A pleated fleece pack, 181 × 148 × 9 mm, has to be held in a side wall of a pool robot's debris basket by this part, with all water passing through the pleats from inside to outside. The wall has a window of 186 × 152 mm with 3 mm corners; it is 2.3 mm thick at the lower edge and 3.7 mm at the upper one, and ribs in the hull leave 2.9 mm outside it. The panel is pushed in from outside without tools. Should the pleats choke while the pump runs, up to 13 kPa, about 350 N, could press it outward; 60,000 are needed a year.

The pack needs a box round its edges and an open grid on the side toward which the water pushes it. One ABS moulding does both, and the fleece can be glued into it.

A rim 9 mm deep enters the window with 0.15 mm of play and encloses the pleats. Outside, a flange 2 mm thick overlaps the window by 3.4 mm and stays within the 2.9 mm that the hull leaves. Its grid has sixteen openings, 69 mm high and 19 to 21.5 mm wide, between seven upright ribs and a cross bar 3 mm wide, which keep the pleats from bulging.

Against choked pleats a flat grid is far too weak. At 13 kPa each of three upright bars, 2 mm thick, takes 0.58 N/mm over 142 mm; even with clamped ends that bends it at about 490 MPa, and ABS yields near 40 MPa. A cross bar is longer and no thicker, so alone it is little help. The uprights are therefore seven ribs, 21.7 mm apart and 9 mm deep from the flange's outer face, 3 mm thick there and 2 mm at their inner edges. The pack's folds are upright, 5.4 mm apart and open outward, so the ribs enter every fourth one, counted from the middle, and the pack stays whole, at the cost of some flow in seven of its 33 folds. A rib's edge spreads the bottom of its fold: the way round the rib takes 16.2 mm of fleece, and the fold has 16.4 mm. Each rib takes 0.29 N/mm over 148 mm, which even with free ends is about 26 MPa. The cross bar spans 21.5 mm at most from rib to rib; with half the load on it, 0.92 N/mm, it sees about 27 MPa, again with free ends.

The ribs also brace the rim, so it doesn't spring in at the barbs, and the basket's wall must give instead. With the basket's floor open and the panel's upper edge put in first, the polypropylene strip under the window, 14 mm high, has to bend by 0.65 mm at most, for which about 20 N at each barb is enough.

Four barbs, 12 mm wide, snap behind the wall; the upper pair sits deeper, since the wall is thicker there. Windows in the flange let the steel form them, so the mould needs no slides.

At 350 N each barb carries about 90 N on a ledge 0.65 mm deep, or 11 MPa. Whether the rim gives way inward first has to be tested.

The part in CadQuery (millimetres):

```python
"""Long filter frame."""

import math
import cadquery as cq

DRAFT = 1.0
BASKET_Z = 40
BASKET_WALL = 2.2
FILTER_Z = (54, 206)
FILTER_HALF = (93, 49)
FILTER_DEPTH = 9
SIDES = (1, -1)


def tan(degrees):
    return math.tan(math.radians(degrees))


def window(half, height, radius, inset=0.0):
    """A rounded window of the given half sizes, moved inward by inset."""
    return cq.Sketch().rect(2 * (half - inset), 2 * (height - inset)).vertices().fillet(radius - inset)


def basket_wall(z):
    return BASKET_WALL + (z - BASKET_Z) * tan(0.5)


half = FILTER_HALF[0]
folds = 33  # of the pack; the middle one lies at x = 0

height = (FILTER_Z[1] - FILTER_Z[0]) / 2
step = 4 * (2 * half - 7.2) / folds  # a rib enters every fourth fold
catches = [(x, s, basket_wall(FILTER_Z[s > 0]) + 0.1) for x in (-half / 2, half / 2) for s in SIDES]

flange = cq.Workplane("XY").placeSketch(window(half, height, 3, -3.4)).extrude(2, taper=DRAFT)
wall = cq.Workplane("XY").placeSketch(window(half, height, 3, 0.15)).extrude(-FILTER_DEPTH, taper=DRAFT)
cavity = cq.Workplane("XY").placeSketch(window(half, height, 3, 2.1)).extrude(-FILTER_DEPTH, taper=-0.6)

# above and below the cross bar
openings = (
    cq.Workplane("XY")
    .pushPoints([(0, s * (height - 3.5) / 2) for s in SIDES])
    .placeSketch(window(half - 5, (height - 6.5) / 2, 2))
    .extrude(2, taper=DRAFT)
)

# ribs that hold choked pleats, 2 thick at their inner edges
ribs = (
    cq.Workplane("XY", origin=(0, 0, 2))
    .rarray(step, 1, 7, 1)
    .rect(3, 2 * (height - 1))
    .extrude(-FILTER_DEPTH, taper=3.2)
)

frame = flange.union(wall).cut(cavity).cut(openings).union(ribs)

for x, s, catch in catches:
    profile = [(-1, catch), (0.65, catch), (0.65, catch + 0.6), (-0.6, catch + 4), (-1, catch + 4)]
    barb = (
        cq.Workplane("YZ", origin=(x - 6, 0, 0))
        .polyline([(s * (height + u), -z) for u, z in profile])
        .close()
        .extrude(12)
    )
    frame = frame.union(barb)

# windows that mould the barbs
barb_windows = (
    cq.Workplane("XY")
    .pushPoints([(x, s * (height + 0.475)) for x, s, catch in catches])
    .rect(13, 1.25)
    .extrude(2)
)

result = frame.cut(barb_windows)
```
